- Closes the assembly opening in the last elbow of a painting robot's wrist, and keeps gear grease in.
- Datum: the opening's centre, on a milled aluminium face.
- Opening: 50 mm diameter.
- M3 threads at x = -23 and 25, y = ±22.
- A 1 mm rubber sheet, squeezed to 0.8 mm, lies between.
- Paint and air tubes to the spray gun loop past and must not catch.
- The wrist moves fast, so weight counts. Paint mist settles here and is wiped off with solvent.
- Robots built each year: 400, with one opening each.

Nothing loads this lid but grease and the squeezed rubber. Flatness, low weight and a smooth outside decide it. I laser-cut it from 3 mm 6061-T6, about a third of the weight of steel.

The four screws are countersunk, so no heads stand out to snag a tube or hold paint. At 3 mm the cone takes 1.7 mm and leaves 1.3 mm of straight hole below it; a much thinner sheet would have a knife edge there.

The outline is 60 × 56 mm with 7 mm corners, just large enough for the screws. It leaves at least 3 mm of rubber beside the opening. Its holes lie evenly about its middle, so it fits either way round. Tumbling rounds the edges before painting, so that paint holds there and wiping cloths don't tear.

The part in CadQuery (millimetres):

```python
"""Bend cover.

x = y = 0 is the opening's centre. z = 0 is the lid's underside, on the squeezed rubber 0.8 mm
off the milled face; z points outward, to the countersunk side.
"""

import cadquery as cq


def grid(xs, ys):
    return [(x, y) for x in xs for y in ys]


CLEARANCE = {3: 3.4, 4: 4.5, 5: 5.5, 6: 6.6, 8: 9, 12: 14}
COUNTERSINK = {3: 6.8, 4: 9}  # ISO 10642
BEND_COVER_THICK = 3
BEND_COVER_BOLTS = grid((-23, 25), (-22, 22))

part = (
    cq.Workplane("XY", origin=(-29, -28, 0))
    .box(31 + 29, 28 + 28, BEND_COVER_THICK, centered=False)
    .edges("|Z")
    .fillet(7)
)

result = (
    part.faces(">Z")
    .workplane(origin=(0, 0, BEND_COVER_THICK))
    .pushPoints(BEND_COVER_BOLTS)
    .cskHole(CLEARANCE[3], COUNTERSINK[3], 90)
)
```
